- Covers a small hose pump on the back of a laboratory instrument, keeping fingers off the rotor. Laboratory staff take it off without tools to change the tube.
- Datum: pump's axis, z = 0 on the open face of the pump's body.
- Body: 58 mm square with 4 mm corners. M3 threads at x −24.5, y 24.5 and x 24.5, y −24.5. Screw heads in the other two corners are sunk below the face.
- Rotor: 36 mm across, turning 1 mm below the face.
- The tube lies in slots open to this face, its top 4.8 mm down.
- A hand may press on the middle with 100 N; the rotor must stay free.
- Buffer may drip on it.
- Yearly need: 1,500.

A flat cover with two holes needs no more than a laser cut blank, tumbled so that its edges do not cut gloves. Aluminium 5052 stands up to drips of buffer without a coat.

It follows the body's outline, 58 mm square with 4 mm corners. The two 3.4 mm holes lie on one diagonal, 69 mm apart, over the body's threads; thumb screws there need no tool.

The thickness comes from the rotor's 1 mm of room. Taken as a strip 58 mm wide between the two screws, 2 mm of aluminium gives 0.26 mm under 100 N. In truth it also rests on the body's rim and gives less. The tube lies deep enough in its slots that the lid need not press on it, so the inside stays plain.

The part in build123d (millimetres):

```python
"""Pump lid."""

from collections import namedtuple
from build123d import *

UP = (0, 0, 1)
ON, UNDER = (Align.CENTER, Align.CENTER, Align.MIN), (Align.CENTER, Align.CENTER, Align.MAX)
PITCH = {3: 0.5, 4: 0.7, 6.35: 0.907}  # 6.35 is 1/4-28 UNF, the thread of laboratory fluid fittings
TAP_DRILL = {3: 2.5, 4: 3.3, 6.35: 5.5}
CLEAR = {3: 3.4, 4: 4.5}
SINK_D = 6.8  # for ISO 10642 M3
LEAD_IN = 0.4
PUMP_W = 58
PUMP_LID_T = 2
PUMP_SCREWS, LID_SCREWS = ([(x, side * x) for x in (-24.5, 24.5)] for side in (1, -1))


def place(point, way=UP, x=None):
    return Location(Plane(origin=point, x_dir=x, z_dir=way))


def rod(d, z0, z1, mode=Mode.ADD):
    with Locations((0, 0, z0)):
        Cylinder(d / 2, z1 - z0, align=ON, mode=mode)


def outline(plane, points, radius=0):
    """A closed outline with rounded corners: one radius, or one for each corner."""
    radii = radius if isinstance(radius, (list, tuple)) else [radius] * len(points)
    with BuildSketch(plane) as sketch:
        with BuildLine():
            Polyline(*points, close=True)
        make_face()
        for point, r in zip(points, radii):
            if r:
                fillet(sketch.vertices().sort_by_distance((*point, 0))[0], r)
    return sketch.sketch


def rounded(plane, x0, x1, y0, y1, radius=0):
    return outline(plane, [(x0, y0), (x1, y0), (x1, y1), (x0, y1)], radius)


Holes = namedtuple("Holes", "points way d depth kind through bore", defaults=("drill", False, None))


def drill(groups):
    for holes in groups:
        with Locations(*[place(p, holes.way) for p in holes.points]):
            if holes.depth:
                rod(holes.d, -holes.depth, 0, Mode.SUBTRACT)
            if holes.kind == "tap" and not holes.through:
                rod(TAP_DRILL[holes.d], -holes.depth - 3 * PITCH[holes.d], 0, Mode.SUBTRACT)
            if holes.kind in ("ream", "mouth"):
                Cone(holes.d / 2, holes.d / 2 + LEAD_IN, LEAD_IN, align=UNDER, mode=Mode.SUBTRACT)
            if holes.kind == "sunk":
                Cone(holes.d / 2, SINK_D / 2, (SINK_D - holes.d) / 2, align=UNDER, mode=Mode.SUBTRACT)
            if holes.bore:
                rod(holes.bore[0], -holes.bore[1], 0, Mode.SUBTRACT)


x0 = -PUMP_W / 2
x1 = PUMP_W / 2
y0 = -PUMP_W / 2
y1 = PUMP_W / 2
thickness = PUMP_LID_T
holes = LID_SCREWS
radius = 4

with BuildPart() as piece:
    extrude(rounded(Plane.XY, x0, x1, y0, y1, radius), thickness, dir=UP)
    drill([Holes([(x, y, thickness) for x, y in holes], UP, CLEAR[3], thickness)])

result = piece.part
```
